This three-pivot lever hangs on the right of a robot's elbow and passes on the rods' pull that keeps the wrist level. Positions are from the elbow axis (forward, up); depths are from the arm's middle plane.

1. Elbow shaft: two 30210 bearings (50 x 90 x 21.75 mm) back to back, centred at depth 138, with a 10 mm seal inside. The fork beside them ends at 95. The shaft, with its nut, reaches 182 and needs a 90 x 10 mm sealing cap over it.
2. Rod pins, 40 mm: at (230, 168) and (-280, 80), clamped between depths 115 and 150. The rods pull at depth 185.
3. The levelling moment is up to 400 N m at rest; allow 900 N m in motion. The rods' levers shrink to 79 mm in front and 104 mm behind.
4. It rides on the arm, so weight counts.
5. Up to 45 °C; 300 a year. Any heat treatment has to be bought in.

In motion the front rod pulls with 900 / 0.079 = 11.4 kN, and the rear one with 8.7 kN. Both act outside the plate, so it bends sideways as well as in its own plane.

Weight counts, so I choose sand-cast A356, ordered in T6 with a proof stress of 180 MPa. The web is 30 mm thick with its middle at depth 132.5. The front rod's offset of 52.5 mm gives 600 N m; across about 90 mm of web beside the eye that is roughly 45 MPa, which leaves room for stress peaks at the blends.

The hub runs from depth 98 to 190: 3 mm clear of the fork, and long enough to cover the nut and seat the cap. Its bearing seats are 0.07 mm tight, as aluminium grows away from the steel rings when warm. A shoulder with an 80 mm bore parts them.

The two ears are 92 mm bosses, faced to 35 mm for the pins. All three bores are cored.

The part in build123d (millimetres):

```python
"""Elbow plate."""

import math
from collections import namedtuple
from functools import cache
from build123d import *

REAR_LINK = (-280, 80)  # lower levelling rod's pivots, from shoulder and elbow
FRONT_LINK = (230, 168)  # upper levelling rod's pivots, from elbow and wrist
STOCK = 3  # on the machined faces of castings
DRAFT = 2
LEAN = math.tan(math.radians(DRAFT))
LEAD_IN = 1
GRIP = 0.04
ALUMINIUM_GRIP = 0.07  # a seat in aluminium loses 0.03 at 45 C
PITCH = {3: 0.5, 4: 0.7, 5: 0.8, 6: 1, 8: 1.25, 10: 1.5, 12: 1.75, 16: 2, 20: 2.5, 24: 3}
TAP_DRILL = {3: 2.5, 4: 3.3, 5: 4.2, 6: 5, 8: 6.8, 10: 8.5, 12: 10.2, 16: 14, 20: 17.5, 24: 21}
DRILL_POINT = 140
Rollers = namedtuple("Rollers", "d count angle lean apex reach corner")  # their size and number, and the cone that they run on
Bearing = namedtuple("Bearing", "name bore od width cone cup shoulder land seal thread nut_d nut_width grams rollers")
ROD_BEARING = Bearing("32008", 40, 68, 19, 19, 14.5, 60, 50, 8, 35, 50, 11, (89, 181), Rollers(6.6, 22, 13.856, 12.358, -114.304, 126.157, 1))
ARM_BEARING = Bearing("30210", 50, 90, 21.75, 20, 17, 80, 65, 10, 45, 62, 13, (178, 362), Rollers(9.4, 20, 15.996, 14.12, -127.99, 143.474, 1.5))
SEAL_GAP = 2
SIDE_GAP = 3  # between an eye and the ear beside it
ROD_EYE_R = 46
ELBOW_FORK = 95
WRIST_EYE = 40
EAR_IN, EAR_OUT = 115, 150  # inner and outer face of the ears that carry the levelling rods
PLATE_PLANE = ELBOW_FORK + SIDE_GAP + WRIST_EYE
PLATE_HUB_R, PLATE_HUB_OUT = 62, 190


def outline(corners, plane=Plane.XY):
    """A sketch through corners (x, y) or (x, y, radius)."""
    with BuildSketch(plane) as sketch:
        with BuildLine():
            Polyline(*[c[:2] for c in corners], close=True)
        make_face()
        for x, y, *radius in corners:
            if radius:
                fillet(sketch.vertices().sort_by_distance((x, y, 0))[0], radius[0])
    return sketch.sketch


def profile(corners):
    """The half section (radius, z) of a round piece."""
    return outline(corners, Plane.XZ)


def turned(corners):
    with BuildPart() as piece:
        revolve(profile(corners), Axis.Z)
    return piece.part


def drum(radius, z0, z1, parting, edge=8):
    """A cast boss along z, with rounded rims and draft away from the parting."""
    low, high = (radius - abs(z - parting) * LEAN for z in (z0, z1))
    waist = [(radius, parting)] if z0 + edge < parting < z1 - edge else []
    return turned([(0, z0), (low, z0, edge), *waist, (high, z1, edge), (0, z1)])


def slab(corners, plane, height, edge=0, taper=DRAFT):
    """A cast wall that rises from a plane with draft; its far rim is rounded."""
    with BuildPart() as wall:
        extrude(outline(corners, plane), height, dir=plane.z_dir, taper=taper)
        if edge:
            fillet(wall.faces().sort_by(Axis(plane.origin, plane.z_dir))[-1].edges(), edge)
    return wall.part


def level(z, way=1, at=(0, 0)):
    """A plane across z that looks up (1) or down (-1)."""
    return Plane((*at, z), x_dir=(1, 0, 0), z_dir=(0, 0, way))


Facing = namedtuple("Facing", "plane d hole spots", defaults=(0, ((0, 0),)))  # a flat face, d across or (length, width), round a cored hole
BackFacing = namedtuple("BackFacing", "plane d hole")  # the same on an ear's inner side, round its finished bore
Seat = namedtuple("Seat", "plane d depth cored")  # a bore with a lead-in
Bore = namedtuple("Bore", "plane d depth cored")  # one without
Mouth = namedtuple("Mouth", "plane d")  # the lead-in at the far end of one
Holes = namedtuple("Holes", "plane spots d depth kind fine", defaults=(None,))  # kind: through, blind, flat, reamed, tapped or tapped through; fine: a fine pitch
FACING_HEIGHT = 6


def tap_sizes(holes):
    """The tap drill and the pitch."""
    return (holes.d - holes.fine, holes.fine) if holes.fine else (TAP_DRILL[holes.d], PITCH[holes.d])


def hole_profile(holes):
    r, depth, point = holes.d / 2, holes.depth, 1 / math.tan(math.radians(DRILL_POINT / 2))
    if holes.kind == "tapped":
        drill, pitch = tap_sizes(holes)
        core, floor = drill / 2, depth + 3 * pitch
        return [(0, 1), (r, 1), (r, -depth), (core, -depth), (core, -floor), (0, -floor - core * point)]
    return [(0, 1), (r, 1), (r, -depth), (0, -depth - 0.6 * r * (holes.kind == "blind"))]


def machine(cuts):
    """Takes the features away from the piece that is being built."""
    for cut in cuts:
        if isinstance(cut, Seat):
            r = cut.d / 2
            tool = turned([(0, 0), (r + LEAD_IN, 0), (r, -LEAD_IN), (r, -cut.depth), (0, -cut.depth)])
        elif isinstance(cut, Bore):
            tool = cored((0, 0), cut.d, -cut.depth, 0)
        elif isinstance(cut, Mouth):
            tool = turned([(0, 0), (cut.d / 2 + LEAD_IN, 0), (cut.d / 2 - LEAD_IN, -2 * LEAD_IN), (0, -2 * LEAD_IN)])
        elif isinstance(cut, Holes):
            tool = turned(hole_profile(cut))
        elif isinstance(cut.d, tuple):
            tool = Pos(-cut.d[0] / 2, -cut.d[1] / 2) * Solid.make_box(*cut.d, FACING_HEIGHT)
        else:
            tool = Solid.make_cylinder(cut.d / 2, FACING_HEIGHT)
        add([cut.plane.location * Pos(spot) * tool for spot in getattr(cut, "spots", [(0, 0)])], mode=Mode.SUBTRACT)


def seat_depth(bearing):
    return bearing.width + SEAL_GAP + bearing.seal


def eye_cuts(at, bearing, half, radius, middle=0, further=0, grip=GRIP, bored=0):
    """An eye for two taper roller bearings, back to back on a shoulder; further lengthens it on the right.
    The shoulder can be bored from the right (1) or the left (-1), together with that seat; the other seat is then centred on it."""
    core = bearing.shoulder - 2 * STOCK * abs(bored)
    for way, more in ((1, further), (-1, 0)):
        plane = level(middle + way * (half + more), way, at)
        yield Facing(plane, 2 * radius + 2, core)
        yield Seat(plane, bearing.od - grip, seat_depth(bearing) + more, core)
        if way == bored:
            yield Bore(plane.offset(-seat_depth(bearing) - more), bearing.shoulder, 2 * (half - seat_depth(bearing)) + 10, core)


def ear_cuts(plane_at):
    """An ear for a levelling rod's overhung shaft; plane_at(z, way) gives its faces."""
    yield Facing(plane_at(EAR_OUT, 1), 2 * ROD_EYE_R + 6, ROD_BEARING.bore - 8)
    yield Seat(plane_at(EAR_OUT, 1), ROD_BEARING.bore, EAR_OUT - EAR_IN + 2 * STOCK, ROD_BEARING.bore - 8)
    yield BackFacing(plane_at(EAR_IN, -1), ROD_BEARING.land + 8, ROD_BEARING.bore)


def cored(at, d, z0, z1):
    return Pos(*at, z0) * Solid.make_cylinder(d / 2, z1 - z0)


PRINT = 25  # how far a core stands out of the casting
PLATE_PARTING, PLATE_WEB_THICK = (EAR_IN + EAR_OUT) / 2, 30
PLATE_WEB = [(0, -62, 40), (FRONT_LINK[0] + 28, FRONT_LINK[1] - 24, 12), (FRONT_LINK[0] - 12, FRONT_LINK[1] + 36, 12), (-20, 118, 260),
             (REAR_LINK[0] + 2, REAR_LINK[1] + 38, 12), (REAR_LINK[0] - 18, REAR_LINK[1] - 32, 12)]


@cache
def elbow_plate_skin():
    with BuildPart() as skin:
        add([slab([(x, way * y, *r) for x, y, *r in PLATE_WEB], level(PLATE_PARTING, way), PLATE_WEB_THICK / 2, 6) for way in (1, -1)])
        add(drum(PLATE_HUB_R, PLATE_PLANE - WRIST_EYE - STOCK, PLATE_HUB_OUT + STOCK, PLATE_PARTING))
        with Locations(FRONT_LINK, REAR_LINK):
            add(drum(ROD_EYE_R, EAR_IN + 1, EAR_OUT + STOCK, PLATE_PARTING, 5))
            add(turned([(0, EAR_IN - STOCK), (ROD_BEARING.land / 2 + 2, EAR_IN - STOCK), (ROD_BEARING.land / 2 + 3, EAR_IN + 2), (0, EAR_IN + 2)]))
    return skin.part


def elbow_plate_room():
    return [cored((0, 0), ARM_BEARING.shoulder - 2 * STOCK, PLATE_PLANE - WRIST_EYE - PRINT, PLATE_HUB_OUT + PRINT),
            *(cored(at, ROD_BEARING.bore - 8, EAR_IN - PRINT, EAR_OUT + PRINT) for at in (FRONT_LINK, REAR_LINK))]


ELBOW_PLATE_CUTS = (
    *eye_cuts((0, 0), ARM_BEARING, WRIST_EYE, PLATE_HUB_R, PLATE_PLANE, PLATE_HUB_OUT - PLATE_PLANE - WRIST_EYE, ALUMINIUM_GRIP, -1),
    *(cut for at in (FRONT_LINK, REAR_LINK) for cut in ear_cuts(lambda z, way: level(z, way, at))),
)

with BuildPart() as plate:
    add(elbow_plate_skin())
    add(elbow_plate_room(), mode=Mode.SUBTRACT)
    machine(ELBOW_PLATE_CUTS)

result = plate.part
```
